Repair staff must reach the battery and wiring of an AGV without taking off its heavy lifting deck. This is the rear half of its top cover.

Datum: the vehicle's centre, heights from the floor. A steel skin ends at 275. Its outline has sides at x ±358, an end arc of R700 reaching y -545, and R145 corners. Steel tabs at height 288 support the cover along both sides. Two more, at (±270, -440), have M4 threads. The front half meets it at y 0. Below, the battery's plugs and its clamp, 50 wide across y -322, reach up to 277.

In the middle a lift plate moves up and down, reaching 216 mm from the centre. The toothed ring on top of it reaches 219 and comes down to 296. With the deck lowered, its underside is at 321; a finger gap of 25 must remain there even 2 mm lower. A warning label, 62 by 24, must be readable from behind.

Dust and an occasional leaning hand. 120 a year.

The cover must be light, large and cheap in small numbers: black ABS, vacuum-formed and trimmed, with a wall of 4 mm.

- **Height:** it rests on the tabs at 288, so its top is at 292. That leaves 29 to the lowered deck, and 27 with the deck 2 mm lower.
- **Removal:** the piece is under 17 mm tall. After two screws it lifts a little and slides out rearward through that gap.
- **Bevel:** the edge slopes 24 in and 17 up. The slope is 29 long, so the 24 mm label fits on it and faces a person behind. It also gives the forming tool its draft.
- **Rim:** trimmed 0.9 inside the skin's outline and 0.3 above it, so it ends blunt and lies clear of the paint until a hand leans on the edge.
- **Middle:** a half circle of R245 clears the lift plate by 29 and the toothed ring by 26. Both come down close to its edge, where a finger needs 25; R240 would leave only 24 and 21. The front half needs the same R245, which is asked of its designer.
- **Screws:** countersunk M4 in the corners, flush, so nothing stands up toward the deck.
- **Leaning hand:** alone, the sheet would span 540 between the corner tabs, and 100 N at its middle would bend it down by about 14, onto the battery's clamp and plugs 11 below. So a rubber strip 11 thick, 60 wide and 300 long is glued underneath along y -322 and rests on the clamp. That leaves 190 between the strip and the rear rim, which lands on the skin after 0.3. With a plate stiffness of 13,400 N mm for 4 mm ABS, the same hand bends the sheet there by 0.017 × 100 × 190² / 13,400 = 4.6, so it sinks about 5 in all and stays 6 clear of the plugs. The strip ends above the rim, so the cover still slides out. It is a separate piece, and the model below shows the ABS alone.

The part in build123d (millimetres):

```python
"""Rear cover."""

import math
from build123d import *

HALF_W, HALF_L = 358, 545
END_R, CORNER_R = 700, 145
LAND = 3  # flat between two rolled arcs
SEAM = 1  # between the two end shells and the two covers, under the deck
RIM_Z = 275
TOP_Z = 292
COVER_T, BEVEL_W, BEVEL_R = 4, 24, 8
COVER_TRIM, COVER_GAP = 0.9, 0.3  # the rim is trimmed blunt and clears the bands
COVER_SCREW_X, COVER_SCREW_Y = 270, 440
WELL_R = 245  # leaves a finger 26 beside the toothed ring
WELL_BAY_W, WELL_BAY_Y = 210, 326  # a bay in the front half only; it cuts nothing from this one
CLEAR = {3: 3.4, 4: 4.5, 5: 5.5, 6: 6.6, 8: 9, 10: 11, 12: 13.5}
SUNK_HEAD = {4: 8.96, 6: 13.44, 8: 17.92, 10: 22.4}
END_CY = END_R - HALF_L
END_ANGLE = math.degrees(math.asin((HALF_W - CORNER_R) / math.hypot(END_R - CORNER_R, LAND)) - math.atan2(LAND, END_R - CORNER_R))
CUT = Mode.SUBTRACT


def polar(r, angle):
    return (r * math.cos(math.radians(angle)), r * math.sin(math.radians(angle)))


def corners(x, y):
    return [(-x, -y), (x, -y), (-x, y), (x, y)]


def plan(inset):
    """The body's outline, set in by inset."""
    nose = Vector(0, inset - HALF_L)
    shoulder = Vector(0, END_CY) + Vector(polar(END_R - inset, END_ANGLE - 90))
    corner = shoulder + Vector(polar(LAND, END_ANGLE))
    flank = corner + Vector(polar(CORNER_R - inset, END_ANGLE + 90)) + Vector(CORNER_R - inset, 0)
    with BuildSketch(mode=Mode.PRIVATE) as outline:
        with BuildLine():
            for sy in (1, -1):
                ThreePointArc((-shoulder.X, sy * shoulder.Y), (0, sy * nose.Y), (shoulder.X, sy * shoulder.Y))
                for sx in (1, -1):
                    Line((sx * shoulder.X, sy * shoulder.Y), (sx * corner.X, sy * corner.Y))
                    RadiusArc((sx * corner.X, sy * corner.Y), (sx * flank.X, sy * flank.Y), -sx * sy * (CORNER_R - inset))
                Line((sy * flank.X, flank.Y), (sy * flank.X, -flank.Y))
        make_face()
    return outline.sketch


def cover_body(wall, below=0):
    """The top cover's outside (wall = 0) or the room under it, which runs on below the rim."""
    slope = (TOP_Z - RIM_Z) / BEVEL_W
    inset, rise = wall * math.hypot(1, slope) / slope - below / slope, TOP_Z - RIM_Z - wall + below
    with BuildPart(mode=Mode.PRIVATE) as body:
        with BuildSketch(Plane.XY.offset(RIM_Z - below)):
            add(plan(inset))
        extrude(amount=rise, taper=math.degrees(math.atan(1 / slope)))
        fillet(body.edges().group_by(Axis.Z)[-1], BEVEL_R - wall)
    return body.part


def well_outline():
    with BuildSketch(mode=Mode.PRIVATE) as well:
        Circle(WELL_R)
        RectangleRounded(WELL_BAY_W, WELL_BAY_Y, 20, align=(Align.CENTER, Align.MIN))
    return well.sketch


COVER_HOLES = corners(COVER_SCREW_X, COVER_SCREW_Y)
end = -1

with BuildPart(mode=Mode.PRIVATE) as cover:
    add(cover_body(0))
    add(cover_body(COVER_T, 1), mode=CUT)
    extrude(Pos(0, 0, RIM_Z + COVER_GAP) * plan(COVER_TRIM), TOP_Z, dir=(0, 0, 1), mode=Mode.INTERSECT)
    with BuildSketch(Plane.XY.offset(TOP_Z)):
        add(well_outline())
    extrude(amount=-2 * COVER_T, mode=CUT)
    with Locations(*[(x, y, TOP_Z) for x, y in COVER_HOLES]):
        CounterSinkHole(CLEAR[4] / 2, SUNK_HEAD[4] / 2, 2 * COVER_T, 90)
    split(bisect_by=Plane((0, end * SEAM / 2, 0), z_dir=(0, end, 0)))

result = cover.part  # a rubber strip, 300 x 60 x 11, is glued underneath along y -322
```
